A magnifier hangs on a lockable ball joint. The part wanted is the male half: the ball, and the stem that holds the magnifier's frame.

Distances are from the ball's centre along the stem.
- Clamp: two parallel steel legs, 1.9 mm thick and 8.2 mm apart. Each has a round hole 7.3 mm across whose inner edge grips the ball. The legs end at 6.5 mm, with a slot 6.3 mm wide open to the end, so that the stem can tilt up or down between them.
- Frame: plastic, starting at 12 mm. The stem lies in a U-shaped trough 6 mm wide, which runs to 26 mm. A 2.9 mm screw crosses the trough at 19 mm and must stop the stem from turning or pulling out.
- Load: 1.6 N, acting 83 mm out.
- The ball turns under grip for years of daily use.
- 100,000 a year.

The clamp settles the ball: edges 7.3 mm across and 8.2 mm apart touch a sphere of √(7.3² + 8.2²) = 11 mm. The stem is 6 mm to fill its trough.

Next to the ball it is necked to 5 mm, from 4.7 to 7.6 mm out. In the 6.3 mm slot the neck has 0.65 mm to spare on each side, where the full stem has only 0.15 mm. The neck covers the ends of the legs while the stem is level, but not when it is tilted by about 45°: the legs' outer corners, 8.2/2 + 1.9 = 6 mm up, lie √(6.5² + 6²) = 8.8 mm from the ball's centre, so the full stem enters the slot too. It still passes, with the 0.15 mm; a neck run out to 9 mm would keep 0.65 mm at every tilt. The neck carries 1.6 N × 77 mm = 123 N·mm, or 10 MPa, so the loss of section does not matter.

A 3 mm cross hole at 19 mm lets the frame's screw pass right through, which locks turning and pull together. The stem ends at 27.5 mm, supported along the whole trough.

Cold-heading steel C10C is headed to shape, the neck rolled and the hole drilled. Nickel plating gives the ball a smooth, rust-free surface.

The model, in OpenSCAD:

```openscad
// Ball stud.

$fn = 96;

BALL_D = 11;
BALL_NECK = 5;
LENS_REACH = 91;
STUD_D = 6;
STUD_L = 27.5;
STUD_NECK = [4.7, 7.6];
STUD_SCREW_X = -72;
STUD_HOLE = 3;
CHAMFER = 0.4;

r = STUD_D / 2;
start = STUD_NECK[0];
end = STUD_NECK[1];
eps = 0.01;

module neck() {
    translate([0, 0, start])
        difference() {
            cylinder(r = STUD_D, h = end - start);
            translate([0, 0, -eps])
                cylinder(d = BALL_NECK, h = end - start + 2 * eps);
        }
}

module hole() {
    translate([0, 0, LENS_REACH + STUD_SCREW_X])
        rotate([0, 90, 0])
            cylinder(d = STUD_HOLE, h = STUD_D + 1, center = true);
}

module stud() {
    difference() {
        union() {
            rotate_extrude()
                polygon([
                    [0, 0],
                    [r, 0],
                    [r, STUD_L - CHAMFER],
                    [r - CHAMFER, STUD_L],
                    [0, STUD_L]
                ]);
            sphere(d = BALL_D);
        }
        neck();
        hole();
    }
}

stud();
```
